- Two links, one on each side, join the crank's stem to the lever of a vacuum gate valve.
- Datum: the stem's pin. The lever's pin is 70 mm away. Both pins are Ø6 × 8 mm and hardened; they must stay fixed in the links and turn in bushes in the lever and the stem's end piece.
- Lever and end piece are 4 mm thick, in the middle of a space 9 mm deep.
- On one side the end piece thickens to a block that begins 8 mm behind the stem's pin.
- Fixed arms run beside the links, 12 mm from the stem's axis.
- Load: the held-shut gate puts 400 N on a lever arm of 140 mm, and the links act at 28 mm: 400 × 140 / 28 = 2,000 N of thrust, shared by both.
- Hand-cranked, in high vacuum, baked at 120 °C.
- 40 a year.

The links push the gate shut, so they must not buckle, and they have only 2.5 mm of depth on each side of the lever. At 2 mm thick they leave 0.1 mm of play inside and 0.4 mm outside.

- **Buckling.** A strip of 14 × 2 mm on 70 mm centres bears π² × 197,000 × 9.3 / 70² = 3,700 N, against 1,000 N of load.
- **Round ends of 7 mm radius.** One link turns past the end piece's block with 1 mm to spare; a radius of 8 mm would touch it. The same width leaves 5 mm to the fixed arms.
- **Eyes reamed to 5.98 mm.** The 6 mm pins are pressed in, so all turning takes place in the bushes. The pressure in an eye is 1,000 / (6 × 2) = 83 MPa.

The outline is laser-cut from 17-4PH sheet, then tumbled and electropolished for vacuum. The eyes are cut undersize and reamed only after that: polishing takes some 0.01 mm off each side, which would use up the 0.02 mm that holds the pins. Both links are the same, because a flat link fits either side.

The part in CadQuery (millimetres):

```python
"""Gate link."""

import cadquery as cq

PRESS = 0.02
LEVER_PIN_D = 6
LINK_T = 2
LINK_W = 14
LINK_L = 70

result = (
    cq.Workplane("XY")
    .center(LINK_L / 2, 0)
    .slot2D(LINK_L + LINK_W, LINK_W)
    .extrude(LINK_T)
    .pushPoints([(-LINK_L / 2, 0), (LINK_L / 2, 0)])
    .circle((LEVER_PIN_D - PRESS) / 2)
    .cutThruAll()
)
```
